- Shields a work lamp on the front of a slope mower from branches, and lets its light through.
- Datum: the machine's middle plane for y, the ground for z.
- It closes the front of a 2 mm sheet hood. The hood's roof is at z 406 from y 164 to 284, and its inner leg slopes down to y 119 at z 325.
- Lamp lens: 72 mm wide, 52 mm high, centred on y 215, z 370, and 18 mm behind the hood's front edge.
- A bumper lies below, its top at z 326.
- The hood has a lamp at each end; one part should serve left and right.
- Rain and mud.
- 800 a year.

The front of the hood is flat, so the guard is a flat plate: 2 mm DC01, laser cut and welded to the hood's edge. Having no bend, it turns round to fit the other end.

Its top and inner edges follow the hood's outline, so the seam runs along both. The lower edge is at z 327, 1 mm above the bumper, and the outer lower corner is cut away at a slant.

Five level slots, each 6.5 mm high at 10.5 mm pitch, let the light out and leave 4 mm bars between them. They are about 100 mm long and step outward toward the top with the plate's shape.

The protection takes light. Four of the slots lie in front of the lens, 26 mm of its 52 mm height, so about half of it is covered. Whether the rest lights the ground well enough has to be tried at night.

The part in build123d (millimetres):

```python
"""Lamp guard."""

from build123d import *

SHEET = 2
RAIL_TOP = 323
HOOD_TOP = 406
HOOD_FOOT_Y = 119
HOOD_KNEE_Y = 164
HOOD_Y = 284
BUMPER_Z = 306
BUMPER_H = 40


def outline(*corners):
    """A polygon; a corner (x, y, r) is rounded."""
    with BuildSketch() as sketch:
        with BuildLine():
            Polyline(*[c[:2] for c in corners], close=True)
        make_face()
        for x, y, radius in [c for c in corners if len(c) == 3]:
            fillet(sketch.vertices().sort_by_distance((x, y, 0))[0], radius)
    return sketch.sketch


bottom = BUMPER_Z + BUMPER_H / 2 + 1
lean = (HOOD_KNEE_Y - HOOD_FOOT_Y) / (HOOD_TOP - RAIL_TOP - SHEET)
with BuildPart() as guard:
    with BuildSketch(Plane.YZ):
        add(outline((HOOD_KNEE_Y - lean * (HOOD_TOP - bottom), bottom), (HOOD_Y - 29, bottom, 3), (HOOD_Y, HOOD_TOP - 31, 8), (HOOD_Y, HOOD_TOP),
                    (HOOD_KNEE_Y, HOOD_TOP, 2 * SHEET)))
        for k in range(5):
            z = bottom + 13 + 10.5 * k
            inner, outer = HOOD_KNEE_Y + 14 - lean * (HOOD_TOP - z), min(HOOD_Y - 44 + 6.5 * k, HOOD_Y - 22)
            with Locations(((inner + outer) / 2, z)):
                SlotOverall(outer - inner, 6.5, mode=Mode.SUBTRACT)
    extrude(amount=SHEET / 2, both=True)

result = guard.part
```
